The player sets a ball launcher from a small box with four knobs. This part closes the box from below and supports its circuit board. Datum: centre of the box, its open rim at z = 0, knobs upward.

- Case: 124 × 61 outside, walls 3, one long side (−y) bowed in by 7. The floor lies inside the walls, flush with the rim.
- Board: 113 × 45, centred on y = 3, 1.6 thick, underside at z = 13.
- Above the board the case has bosses at (±52, −15) and (±52, 21) for tapping screws 2.9 × 13, with heads 5.5 across. They hold board and floor together.
- Knobs at x = ±12 and ±36, y = 1 are pushed on from above with about 50 N each. The board must not bend.
- The box lies on a table or in the hand, so nothing may stand out below.
- 20,000 a year.

One set of four screws can hold everything if the floor itself clamps the board. Four posts rise from it to z = 13 and press the board against the case's bosses.

The screws sit deep in wells of 6.2, with their heads at z = 10.5. Nothing stands out below, and of the 13 length about 9 bites into the boss, after 2.5 of post and 1.6 of board.

Two ribs at x = ±24 also reach z = 13. They stand between the knobs of each half and take the push when the knobs go on. Each is 1.4 thick and 36 long, so 50 N is only about 1 MPa.

The plate is 3 thick and follows the case's outline, bowed side included, with 0.4 play to the walls. It is an ABS moulding without slides: posts and ribs are drafted upward, and pins form the wells from below.

CAD program (build123d, mm):

```python
"""Control floor."""

from math import radians, tan
from build123d import *

DRAFT = 1.0
RIB_DRAFT = 0.5
CLEAR_D = 3.3
RECESS_D = 6.2
SLEEVE_D = 8.4
CASE_L = 124
CASE_W = 61
CASE_WALL = 3
CASE_HOLLOW = 7
CASE_CORNER = 4
CONTROL_BOARD_Z = 13
CASE_SCREWS = [(x, y) for x in (-52, 52) for y in (-15, 21)]


def outline(corners, inset=0):
    """A face through corners (u, v) or (u, v, radius)."""
    with BuildSketch() as sketch:
        Polygon(*[c[:2] for c in corners], align=None)
        for u, v, radius in (c for c in corners if len(c) > 2):
            fillet(sketch.vertices().sort_by_distance((u, v, 0))[0], radius)
        if inset:
            offset(amount=-inset, kind=Kind.INTERSECTION)
    return sketch.face()


def rect(u0, u1, v0, v1, radius=0):
    return outline([(u, v, radius) if radius else (u, v) for u, v in ((u0, v0), (u1, v0), (u1, v1), (u0, v1))])


def prism(face, start, end, angle=0, on=Plane.XY, true_at=None):
    """A face extruded from start to end. It narrows on the way by the draft angle, and has its true size at start or at true_at."""
    way = on.z_dir * (1 if end > start else -1)
    with BuildPart() as part:
        extrude(on.offset(start) * face, abs(end - start), dir=way)
        if angle:
            sides = part.faces().filter_by(lambda f: abs(f.normal_at().dot(way)) < 0.5)
            draft(sides, Plane(on.offset(start if true_at is None else true_at).origin, z_dir=way), angle)
    return part.solid()


def post(at, d, start, end, angle=RIB_DRAFT, on=Plane.XY):
    """A round boss or core pin that has the diameter d at its free end."""
    root = d + 2 * abs(end - start) * tan(radians(angle))
    plane = Plane(on.from_local_coords((*at, start)), z_dir=on.z_dir * (1 if end > start else -1))
    return Solid.make_cone(root / 2, d / 2, abs(end - start), plane) if angle else Solid.make_cylinder(d / 2, abs(end - start), plane)


def rib(face, start, end, on=Plane.XY):
    """A drafted rib that has the face's size at its free end."""
    return prism(face, start, end, RIB_DRAFT, on, true_at=end)


def cut(*solids):
    add(list(solids), mode=Mode.SUBTRACT)


def case_plan(inset=0):
    x, y = CASE_L / 2, CASE_W / 2
    with BuildSketch() as plan:
        with BuildLine():
            Polyline((x, -y), (x, y), (-x, y), (-x, -y))
            ThreePointArc((-x, -y), (0, CASE_HOLLOW - y), (x, -y))
        make_face()
        if inset:
            offset(amount=-inset, kind=Kind.INTERSECTION)
        fillet(plan.vertices(), max(CASE_CORNER - inset, 1))
    return plan.face()


with BuildPart() as floor:
    add(prism(case_plan(CASE_WALL + 0.4), 0, CASE_WALL, DRAFT))
    for at in CASE_SCREWS:
        add(post(at, SLEEVE_D + 1, 1, CONTROL_BOARD_Z))
        cut(post(at, RECESS_D, 0, CONTROL_BOARD_Z - 2.5), post(at, CLEAR_D, 0, CONTROL_BOARD_Z, 0))
    # Two ribs bear the board between the knobs
    add([rib(rect(x - 0.7, x + 0.7, -14, 22), 1, CONTROL_BOARD_Z) for x in (-24, 24)])

result = floor.part
```
